This is the lower body of a throwaway 40 ml pipette, 5 million a year; it draws, measures and releases watery liquid, which must stay visible. With heights from the tip, it meets a clear polystyrene reservoir at 276 mm in a permanent, airtight joint without adhesive: the reservoir's flat rim is 20.45 mm across, its socket narrows from 18.8 to 18.5 mm at 278 mm, where a 17.5 mm bore begins, and a 3 mm wide lug with 10° sides hangs 1 mm down from the socket's end, opposite the scale. It holds 31.6 ml up to 278 mm, carries lines every 0.2 ml from 2 to 25 ml and every 0.5 ml above, at least 1.4 mm apart, passes a 17 mm opening for its lowest 220 mm, weighs 12 g at most and bears 2 N sideways at the tip, made without side slides or printer.

The reservoir is polystyrene, so this is too: the rims can then fuse without adhesive. It is injection moulded around one long core, which leaves by the rim, so the bore never narrows upward: 2.75 mm at the outlet, 11.4 mm at the barrel's foot, 12.9 mm at its top, 17.5 mm at the rim.

At the 25 ml line, 0.2 ml takes 1.54 mm. Barrel walls of 0.85 to 0.95 mm keep the part near 10.7 g. The side push gives 2 × 249/135 = 3.7 MPa at the barrel's top, before the lines' notch effect.

A tongue, 18.6 tapering to 18.3 mm, enters the socket with 0.1 mm a side and shields the bore from the weld. Outside it a 0.3 mm ridge melts. A 3.2 mm notch takes the lug and lines up the scale.

The lines are moulded 0.08 mm deep for wiped ink, shallow so that the tube can flex free once the core is out, which is to be tested.

The part in CadQuery (millimetres):

```python
"""Shaft. Outlet, tip cone, barrel and flare; the origin is the tip."""

from math import atan2, degrees, pi, radians, tan
import cadquery as cq

LENGTH = 345
OUTLET_TOP = 5.5
CONE_TOP = 37.5
BARREL_TOP = 249
FLARE_BORE_TOP = 271.5
FLARE_TOP = 274.5
SEAM = 276
COLLAR_TOP = 279
SHOULDER = 323
TIP_D, OUTLET_TOP_D, OUTLET_BORE = 4, 4.3, 2.75
BARREL_FOOT_D, BARREL_FOOT_BORE = 13.1, 11.4
BARREL_TOP_D, BARREL_TOP_BORE = 14.8, 12.9
COLLAR_D, SEAM_BORE = 20.5, 17.5
SHOULDER_BORE = 16.7
DRAFT = 0.5  # on collar and seam bore; the barrel keeps its 0.2 degrees, and the outlet is parallel
SHOULDER_WALL = 1.5
TIP_R = 0.2
BLEND_R = 10
TONGUE_ROOT_D, TONGUE_TOP_D, TONGUE_HEIGHT = 18.6, 18.3, 2
TONGUE_PLAY = 0.2  # the flash trap, with room for twice the ridge
RIDGE_WIDTH, RIDGE_HEIGHT = 0.5, 0.3
KEY_WIDTH, KEY_DEPTH, KEY_HEIGHT, KEY_TAPER = 3, 2, 1, 10  # lines up the two halves of the reservoir's scale
LOWEST_ML, NOMINAL_ML, FULL_ML = 2, 25, 40
BARREL_STEPS, RESERVOIR_STEPS = 5, 2  # to the millilitre
BARREL_LONG, BARREL_SHORT = (-8, 8, 0.45), (-8, -2, 0.4)
RESERVOIR_LONG, RESERVOIR_SHORT = (-6, 2.5, 0.45), (-6, -3.2, 0.4)
TICK_DEPTH = 0.08
STEP = SEAM + TONGUE_HEIGHT
CEILING = SHOULDER - SHOULDER_WALL
SEAM_D = COLLAR_D - 2 * (COLLAR_TOP - SEAM) * tan(radians(DRAFT))
FLARE_BORE = SEAM_BORE - 2 * (STEP - FLARE_BORE_TOP) * tan(radians(DRAFT))
SHAFT_OUTSIDE = [(TIP_D, 0, TIP_R), (OUTLET_TOP_D, OUTLET_TOP, BLEND_R), (BARREL_FOOT_D, CONE_TOP, BLEND_R),
                 (BARREL_TOP_D, BARREL_TOP, BLEND_R), (COLLAR_D, FLARE_TOP, 0), (SEAM_D, SEAM, 0)]
TONGUE = [(TONGUE_ROOT_D, SEAM, 0), (TONGUE_TOP_D, STEP, 0)]
SHAFT_BORE = [(OUTLET_BORE, 0, 0), (OUTLET_BORE, OUTLET_TOP, BLEND_R), (BARREL_FOOT_BORE, CONE_TOP, BLEND_R),
              (BARREL_TOP_BORE, BARREL_TOP, BLEND_R), (FLARE_BORE, FLARE_BORE_TOP, BLEND_R), (SEAM_BORE, STEP, 0)]


def level(ml):
    """Height at which the bore, a stack of cones, holds so many millilitres."""
    corners, left = SHAFT_BORE + [(SHOULDER_BORE, CEILING, 0)], 1000 * ml
    for (d0, z0, _), (d1, z1, _) in zip(corners, corners[1:]):
        holds = pi / 12 * (z1 - z0) * (d0**2 + d0 * d1 + d1**2)
        if left <= holds:
            d = (d0**3 + (d1**3 - d0**3) * left / holds) ** (1 / 3)
            return z0 + 12 * left / (pi * (d0**2 + d0 * d + d**2))
        left -= holds


def on_wall(wall, z):
    """Place in a wall's half section at a height, with x square to the wall and y = 0 at its foot."""
    for (d0, z0, _), (d1, z1, _) in zip(wall, wall[1:]):
        if z0 <= z < z1:
            radius = (d0 + (d1 - d0) * (z - z0) / (z1 - z0)) / 2
            return cq.Location((radius, z - wall[0][1], 0), (0, 0, 1), degrees(atan2((d0 - d1) / 2, z1 - z0)))


def round_body(corners):
    """The solid inside a wall."""
    points = [(d / 2, z) for d, z, _ in corners]
    foot = (0, points[0][1])
    half = cq.Sketch().polygon([foot, *points, (0, points[-1][1]), foot])
    for (x, y), (_, _, radius) in zip(points, corners):
        if radius:
            half = half.vertices(cq.NearestToPointSelector((x, y, 0))).fillet(radius).reset()
    return cq.Workplane("XZ").placeSketch(half).revolve(360, (0, 0, 0), (0, 1, 0))


def ticks(wall, heights, line):
    """Shallow round marks across the front of a wall, at those of the heights that fall on it."""
    left, right, width = line
    root = width**2 / (8 * TICK_DEPTH) + TICK_DEPTH / 2  # radius of the mark's bottom
    places = [on_wall(wall, z) for z in heights if wall[0][1] < z < wall[-1][1]]
    centres = [(place * cq.Location((root - TICK_DEPTH, 0, 0))).toTuple()[0] for place in places]
    front = (
        cq.Workplane("XY")
        .box(right - left, COLLAR_D, LENGTH, centered=False)
        .translate((left, -COLLAR_D, 0))
    )
    return (
        cq.Workplane("XZ")
        .pushPoints(centres)
        .circle(root)
        .revolve(360, (0, 0, 0), (0, 1, 0))
        .intersect(front)
    )


def graduation(wall, marks, steps, long, short):
    """Long lines at whole millilitres and short ones between; marks count in steps from the tip."""
    return [ticks(wall, [level(n / steps) for n in marks if n % steps == 0], long),
            ticks(wall, [level(n / steps) for n in marks if n % steps], short)]


BARREL_MARKS = range(LOWEST_ML * BARREL_STEPS, NOMINAL_ML * BARREL_STEPS + 1)
RESERVOIR_MARKS = range(NOMINAL_ML * RESERVOIR_STEPS + 1, FULL_ML * RESERVOIR_STEPS)
BARREL_SCALE = (BARREL_MARKS, BARREL_STEPS, BARREL_LONG, BARREL_SHORT)
RESERVOIR_SCALE = (RESERVOIR_MARKS, RESERVOIR_STEPS, RESERVOIR_LONG, RESERVOIR_SHORT)


def key(width):
    """A tapered tooth under the step, at the back: a lug in the socket, and its notch in the tongue."""
    return (
        cq.Workplane("XY", origin=(0, SEAM_BORE / 2, STEP))
        .rect(width, KEY_DEPTH)
        .extrude(-KEY_HEIGHT, taper=KEY_TAPER)
    )


# melt ridge
ridge_r = (TONGUE_ROOT_D + TONGUE_PLAY + SEAM_D) / 4
ridge = (
    cq.Workplane("XZ")
    .polyline([(ridge_r - RIDGE_WIDTH / 2, SEAM), (ridge_r + RIDGE_WIDTH / 2, SEAM), (ridge_r, SEAM + RIDGE_HEIGHT)])
    .close()
    .revolve(360, (0, 0, 0), (0, 1, 0))
)

shaft = (
    round_body(SHAFT_OUTSIDE + TONGUE)
    .cut(round_body(SHAFT_BORE))
    .cut(key(KEY_WIDTH + TONGUE_PLAY))
    .union(ridge)
)
for scale in (BARREL_SCALE, RESERVOIR_SCALE):
    for lines in graduation(SHAFT_OUTSIDE, *scale):
        shaft = shaft.cut(lines)

result = shaft
```
